The status LED of a blind drive sits on a circuit board, and its light has to reach a small hole in the housing's face. Measured from the inside of the face wall, the board's surface lies 4.8 mm below, and the wall is 1.6 mm thick with a 1.3 mm hole through it. Round the hole hangs a boss with a bore of 2.51 mm for the first 1.2 mm and 2.7 mm from there to its end at 2.4 mm; the part goes in from the board's side, carries no load, and is needed 100,000 times a year.

Light must enter near the LED and leave through the 1.3 mm hole, so this is a clear stepped rod, moulded in polycarbonate.

The body is 2.6 mm across. It slips into the wide part of the bore and grips only in the last 1.2 mm, by 0.09 mm. That short grip keeps the pressing force low. The shoulder stops against the wall and sets the depth.

Beyond it a 1.2 mm tip runs into the hole with 0.05 mm all round. It ends 0.4 mm below the outer face, where fingers don't scratch it. Below the boss the rod continues at 2.4 mm diameter to 3.6 mm depth, 1.2 mm above the board, which leaves room for a low LED. The gate is on the side, so both optical ends stay free of a gate mark.

The part in CadQuery (millimetres):

```python
"""Light pipe."""

import cadquery as cq

WALL = 1.6
LIGHT_HOLE = 1.3
PIPE_D = 2.6
PIPE_L = 3.6
PIPE_GRIP = 2.4

result = (
    cq.Workplane("XY")
    .circle(PIPE_D / 2)
    .extrude(-PIPE_GRIP)
    .union(
        cq.Workplane("XY")
        .workplane(offset=-PIPE_GRIP)
        .circle((PIPE_D - 0.2) / 2)
        .extrude(PIPE_GRIP - PIPE_L)
    )
    .union(cq.Workplane("XY").circle((LIGHT_HOLE - 0.1) / 2).extrude(WALL - 0.4))
)
```
